Closed bottom of an indoor cargo cart's welded chassis; 200 a year. Datum: floor centre, x forward, y left, mm.
- Plastic body flange below: flat from 22 inside an outline of 890 x 606 (ends R1,000, corners R105). M5 points (±389, ±180), (±404, ±65), (-212, -116, 28, 331; ±264); M6 eyes (-236, -92, 52; ±264). Its 3 mm wall rises at x 343 to 346, beyond y ±253.
- Side plates welded on at y ±206.
- From below: casters at (-300, ±198), plate 85 x 100; drive units at x 202: wheel Ø200 at y ±272, brake Ø100 from ±208, clamp 70 wide from ±142, cable Ø8 at ±105.
- M5 from above: driver (72, 132; ±83), resistor (53, 137; -150), strap (-54, ±147.5), electronics (-222, -138; ±180).
- M5 screws from below: (275, ±150), (370, ±110).
- Must carry away the driver's heat.

Everything in the bay stands on this sheet, and the drive units and casters must pass it from below. I cut it from 2 mm S235: it welds to the side plates, spreads the driver's heat and takes pressed-in nuts.

The outline lies 28 mm inside the body's, so the edge rests on the flat of the flange with 6 mm to spare.

Each drive opening is stepped, to keep the floor as closed as possible: 224 mm wide for the wheel, 104 for the brake, 76 for the clamp and 24 for the cable. All the steps open to the edge. The caster openings are 120 x 112 mm, so the plates pass. Slots 11 mm wide clear the body's rising wall.

The laser cuts 28 holes of 6.4 mm for M5 clinch nuts and six of 8.7 mm for M6. Nobody then has to hold a nut inside the bay. Four plain 5.5 mm holes take the screws from below.

The model, in build123d:

```python
"""Floor. The openings for casters and drive units, which a hand can reach, get their edges broken 0.3 mm on both faces after cutting; the model leaves them sharp."""

import functools
import math
from build123d import *

HALF_L, HALF_W, CORNER_R, CROWN_R = 445, 303, 105, 1000
WALL = 3
CORNER_Y = HALF_W - CORNER_R
CROWN_ANGLE = math.asin(CORNER_Y / (CROWN_R - CORNER_R))
CORNER_X = HALF_L - CROWN_R + (CROWN_R - CORNER_R) * math.cos(CROWN_ANGLE)
BAND_FLANGE = 50
AXLE_X = 202
WHEEL_R = 100
FLARE_R = 144
BAND_SCREW_INSET = 39
BUMPER_SCREW_Y, SKIRT_SCREW_X = (-180, -65, 65, 180), (-212, -116, 28, AXLE_X + 129)
EYE_X = (-236, -92, 52)
FLOOR_T = 2
FLOOR_INSET = 28
SIDE_Y = 207
CLAMP_L = 60
CLAMP_Y = 172
NOTCH_W = 76
CABLE_SLOT = (24, 92)
CASTER_X = -300
CASTER_Y = 198
CASTER_PLATE = (85, 100, 3)
BRAKE_R = 50
SHELF_POSTS = ((275, 150), (370, 110))
BATTERY = (78, 260, 95)
BATTERY_X = -54
STRAP_T = 1.5
STRAP_FOOT = 24
DRIVER_X = 102
DRIVER_SCREWS = (60, 166)
RESISTOR_X = 95
RESISTOR_Y = -150
PLATE_X = -180
PLATE_SCREWS = (84, 360)
UNIT_SCREW_X = 42
CLEAR = {3: 3.4, 4: 4.5, 5: 5.5, 6: 6.6, 8: 9}
CLINCH = {4: (5.4, 7.9, 2), 5: (6.4, 8.7, 2), 6: (8.7, 11, 4), 8: (10.5, 12.7, 5.5)}  # hole, body, height
BOTH = (-1, 1)


def grid(size, x=0, y=0):
    """The four corners of a hole pattern."""
    return [(x + i * size[0] / 2, y + j * size[1] / 2) for i in BOTH for j in BOTH]


def crown_x(y, inset):
    """How far forward the crowned end lies at y."""
    return HALF_L - CROWN_R + math.sqrt((CROWN_R - inset) ** 2 - y**2)


BUMPER_SCREWS = [(crown_x(y, BAND_SCREW_INSET), y) for y in BUMPER_SCREW_Y]
SKIRT_SCREW_Y = HALF_W - BAND_SCREW_INSET
BAND_HOLES = [(e * x, e * y) for e in (1, -1) for x, y in BUMPER_SCREWS] + [(x, s * SKIRT_SCREW_Y) for s in BOTH for x in SKIRT_SCREW_X]
EYE_HOLES = [(x, s * SKIRT_SCREW_Y) for s in BOTH for x in EYE_X]
DRIVER_HOLES, PLATE_HOLES = grid(DRIVER_SCREWS, DRIVER_X), grid(PLATE_SCREWS, PLATE_X)
RESISTOR_HOLES = [(RESISTOR_X + s * UNIT_SCREW_X, RESISTOR_Y) for s in BOTH]
SHELF_HOLES = [(x, s * y) for x, y in SHELF_POSTS for s in BOTH]
STRAP_SCREW_Y = BATTERY[1] / 2 + STRAP_T + STRAP_FOOT - 8
STRAP_HOLES = [(BATTERY_X, s * STRAP_SCREW_Y) for s in BOTH]


@functools.cache
def plan(inset):
    """The body's outline from above."""
    r = CORNER_R - inset
    x, y = CORNER_X + r * math.cos(CROWN_ANGLE), CORNER_Y + r * math.sin(CROWN_ANGLE)
    with BuildSketch(mode=Mode.PRIVATE) as outline:
        with BuildLine():
            for s in BOTH:
                Line((-CORNER_X, s * (HALF_W - inset)), (CORNER_X, s * (HALF_W - inset)))
                ThreePointArc((s * x, -y), (s * (HALF_L - inset), 0), (s * x, y))
                for e in BOTH:
                    RadiusArc((e * CORNER_X, s * (HALF_W - inset)), (e * x, s * y), e * s * r)
        make_face()
    return outline.sketch


with BuildPart() as floor:
    with BuildSketch() as sheet:
        add(plan(FLOOR_INSET))
        with Locations([(CASTER_X, s * CASTER_Y) for s in BOTH]):
            RectangleRounded(CASTER_PLATE[0] + 35, CASTER_PLATE[1] + 12, 20, mode=Mode.SUBTRACT)
        for s in BOTH:
            with Locations((AXLE_X, s * (SIDE_Y + 6 + HALF_W / 2))):
                RectangleRounded(2 * WHEEL_R + 24, HALF_W, 10, mode=Mode.SUBTRACT)
            for width, y, radius in ((2 * BRAKE_R + 4, SIDE_Y, 2), (NOTCH_W, CLAMP_Y - CLAMP_L / 2 - 3, 3), (*CABLE_SLOT, 10)):  # brake, clamp block, motor cable
                with Locations((AXLE_X, s * (y + HALF_W / 2))):
                    RectangleRounded(width, HALF_W, radius, mode=Mode.SUBTRACT)
            with Locations((AXLE_X + FLARE_R - WALL / 2, s * HALF_W), (AXLE_X + FLARE_R - WALL / 2, s * (HALF_W - 4))):
                RectangleRounded(11, 2 * BAND_FLANGE, 3, mode=Mode.SUBTRACT)
        for d, holes in ((CLINCH[5][0], BAND_HOLES + DRIVER_HOLES + PLATE_HOLES + STRAP_HOLES + RESISTOR_HOLES), (CLINCH[6][0], EYE_HOLES), (CLEAR[5], SHELF_HOLES)):
            with Locations(holes):
                Circle(d / 2, mode=Mode.SUBTRACT)
    extrude(amount=FLOOR_T)

result = floor.part
```
